A cloth cuff on the right thigh closes by lapping its outer end over the inner one, and this piece is the gripping half of that closure. From a datum at the middle of the cuff's rear, the outer end stops between 303 and 310 mm round; 146 mm round, its edges lie 34 mm above and 22 mm below the datum, and at the end 11 mm above and 43 mm below, with a 6 mm binding along them. The facing loop field is about 250 mm long and 30 to 42 mm high. Take the band's whole pull of 125 N as shear on the closure; 10,000 are needed a year, and they are opened daily and machine washed.

Shear strength comes from area, so the patch nearly fills the height between the bindings. It is 56 x 38 mm, or about 21 cm² with its rounded corners. At 125 N that is 6 N/cm² where the field covers the whole patch, and 7 N/cm² at the field's low end; the 7 is the figure to prove by test after washing.

Its middle sits 267 mm round and 10 mm below the datum. The cuff's edges fall by about 8 degrees here, and the patch is turned by the same angle. That leaves 2 to 3 mm to the binding above and below, and about 6 mm at the end.

Moulded hook tape 1 mm thick keeps the overlap flat. The corners have a 6 mm radius, because square ones would start to peel. A steel-rule die cuts the piece with its length along the tape. Where the field is only 30 mm high, 8 mm of the hook's height stay unused. The field rises to about 35 mm along the hook's length, so about 18 cm² grip there.

The model, in CadQuery:

```python
"""Right cuff hook."""

import math
import cadquery as cq

HOOK_T = 1
CUFF_AT = (94, -24, 35)
CUFF_T = 1
CUFF_FACES = [(-7, 80, -3), (70, 86, -1), (112, 83, -1), (180, 92, -2), (246, 85, -3), (282, 85, -3)]  # the first, which carries the tongue, is as wide as the band
CUFF_R, CUFF_REAR_R = 70, 42
CUFF_OVERLAP = CUFF_T + 2 * HOOK_T
CUFF_HOOK = ((267, -10), -8, (56, 38))  # middle, slant and size
FAR = 200  # beyond the pattern


def cuff_face(k, lift=0):
    """A flat that faces the back at bearing 0 and the right at 90; with a lean it faces upward."""
    bearing, distance, lean = CUFF_FACES[k]
    a, b = math.radians(bearing), math.radians(lean)
    normal = cq.Vector(math.sin(a) * math.cos(b), -math.cos(a) * math.cos(b), math.sin(b))
    through = cq.Vector(*CUFF_AT) + cq.Vector(distance * math.sin(a), -distance * math.cos(a), 0)
    return cq.Location(cq.Plane(through + normal * lift, cq.Vector(math.cos(a), math.sin(a), 0), normal))


def rolled(radius, angle):
    """Carries a flat pattern round a roll that starts at x = 0 and runs along x."""
    return (
        cq.Location((0, 0, -radius))
        * cq.Location((0, 0, 0), (0, 1, 0), math.degrees(angle))
        * cq.Location((-radius * angle, 0, radius))
    )


def onto(flat, face, radius):
    """Rolls on until it lies in that face. Gives the roll's start in the pattern, its angle and the next flat."""
    there = cq.Plane(flat.inverse * face)
    lean = cq.Vector(there.zDir.x, there.zDir.y, 0)
    way = lean.normalized()
    angle = math.atan2(lean.Length, there.zDir.z)
    crease = there.origin.dot(there.zDir) / way.dot(there.zDir)
    start = cq.Location(cq.Plane(way * (crease - radius * math.tan(angle / 2)), way, cq.Vector(0, 0, 1)))
    return start, angle, flat * start * rolled(radius, angle) * start.inverse


# The cuff's flats, up to the roll that the hook lies on
CUFF = cuff_face(0)
_, _, flat = onto(CUFF, cuff_face(1), CUFF_REAR_R)
_, _, flat = onto(flat, cuff_face(2, CUFF_OVERLAP), CUFF_R - 4)
radius = CUFF_R + CUFF_OVERLAP
start, angle, _ = onto(flat, cuff_face(3, CUFF_OVERLAP), radius)
length = radius * angle

# The hook laid out flat, with x along the roll
middle, slant, size = CUFF_HOOK
pattern_at = start.inverse * cq.Location((*middle, 0), (0, 0, 1), slant)
pattern = (
    cq.Workplane(cq.Plane(pattern_at))
    .workplane(offset=-HOOK_T)
    .box(*size, HOOK_T, centered=(True, True, False))
    .edges("|Z")
    .fillet(6)
)


def curve(edge, lift):
    """An edge of the pattern, wrapped round the roll."""
    shares = [(1 - math.cos(math.pi * k / 20)) / 2 for k in range(21)]
    points = []
    for t in shares:
        p = edge.positionAt(t)
        turn, r = p.x / radius, radius + lift
        points.append(cq.Vector(r * math.sin(turn), p.y, r * math.cos(turn) - radius))
    return cq.Edge.makeSpline(points, parameters=shares, tol=1e-9)


# The part on the roll: a strip of a tube, cut along the wrapped outline
walls = cq.Shell.makeShell(
    [
        cq.Face.makeRuledSurface(curve(edge, -2 * HOOK_T), curve(edge, HOOK_T))
        for edge in pattern.faces(">Z").edges().vals()
    ]
)
strip = (
    cq.Workplane("YZ")
    .moveTo(0, -HOOK_T / 2)
    .rect(2 * FAR, HOOK_T)
    .revolve(math.degrees(angle), (0, -radius), (1, -radius))
)
curved = min(strip.val().split(walls).Solids(), key=lambda part: part.Volume())

# The end that lies on the flat beyond the roll
beyond = cq.Workplane("XY").box(FAR, 2 * FAR, 10, centered=(False, True, True)).translate((length, 0, 0))
end = pattern.intersect(beyond).solids().val().moved(rolled(radius, angle))

hook = cq.Workplane(obj=curved).union(cq.Workplane(obj=end), tol=1e-4)

# In the coordinates of the cuff's first flat
result = cq.Workplane(obj=hook.solids().val().moved(CUFF.inverse * flat * start))
```
